Guests take their orders out of this bin, which lines the load space of a delivery robot. Datum: the supporting shelf's top, on the robot's axis; y is rearward, toward the door.

- Clear space at least 220 wide, 250 long and 280 high, for 10 kg.
- Shelf threads: M4 at (±90, ±90). The screws go in from inside the bin, with bonded sealing washers under their heads.
- Room: uprights' inner faces at x = ±131; top plate at z = 323.
- The door turns about the axis. Its inner face has a radius of 195 at its lower edge, z = 89. A pile strip, 9 high and 6.35 thick, stuck to the liner, seals there when squeezed by about 30%.
- The visor's two struts end at (±100, −146, 240) and lean on the liner when someone pushes the visor.
- Spilled drinks must stay inside and wipe out.
- 2,000 a year.

Spills call for a tub without joints, so it is one deep ABS moulding with 3 mm walls. Its 0.6 degree draft opens upward, toward the top plate.

Inside it is 245 mm wide and 280 mm long over the full width. The draft brings the outside to about 129 mm from the centre at the top, 2 mm short of the uprights. The rim stops 1.5 mm below the top plate.

The rear wall follows the door's curve, with an inside radius of 186.5 mm. That leaves some 4.5 mm to the door for the squeezed pile strip. Above z = 101 this wall is cut away as the mouth; below it, a sill 98 mm high holds spills back.

The floor's edges are rounded by 4 mm and the two front upright corners by 10 mm, for wiping. The floor lies on the shelf, which carries the 10 kg. Its four 4.5 mm screw holes are sealed by the washers under the screws' heads; plain washers would let spills through. The front wall passes within about 0.5 mm of the visor's struts and backs them.

The model, in CadQuery:

```python
"""Bin liner.

The origin is on the robot's axis, on the floor's upper face: 3 mm above the shelf's top.
DOOR_Z0 and BIN_Z are heights above the ground, of the door's lower edge and of this origin.
"""

import math
import cadquery as cq


def tan(degrees):
    return math.tan(math.radians(degrees))


WALL = 3
DRAFT = 0.6  # degrees
DOOR_Z0 = 614
BIN_W, BIN_L, BIN_H, BIN_Z = 245, 280, 320, 528
CLEAR = {2.5: 2.9, 3: 3.4, 4: 4.5, 5: 5.5, 6: 6.6}  # ISO 273 medium
BIN_R = 186.5
BIN_CORNER = 10
BIN_SCREWS = 180
BIN_RIM = BIN_H - 1.5


def bin_body(grow, top=BIN_H):
    """The room in the bin, grown by so much. Its rear wall follows the door."""
    lean = tan(DRAFT)
    height = top + grow
    section = cq.Sketch().rect(BIN_W + 2 * grow, 2 * BIN_R).vertices().fillet(BIN_CORNER + grow)
    round_wall = cq.Solid.makeCone(
        BIN_R + grow, BIN_R + grow + height * lean, height, pnt=cq.Vector(0, 0, -grow)
    )
    return (
        cq.Workplane("XY", origin=(0, BIN_R - BIN_L / 2 - grow, -grow))
        .placeSketch(section)
        .extrude(height, taper=-DRAFT)
        .intersect(cq.Workplane(obj=round_wall))
        .faces("<Z")
        .edges()
        .fillet(4 + grow)
    )


sill = DOOR_Z0 - BIN_Z + 12
mouth = [(BIN_L / 2 - 2, sill), (BIN_L, sill), (BIN_L, BIN_H + 20), (BIN_L / 2 - 6, BIN_H + 20)]
liner = (
    bin_body(WALL, BIN_RIM)
    .cut(bin_body(0))
    .cut(cq.Workplane("YZ").polyline(mouth).close().extrude(BIN_W, both=True))
    .copyWorkplane(cq.Workplane("XY"))
    .rarray(BIN_SCREWS, BIN_SCREWS, 2, 2)
    .hole(CLEAR[4])
)

result = liner
```
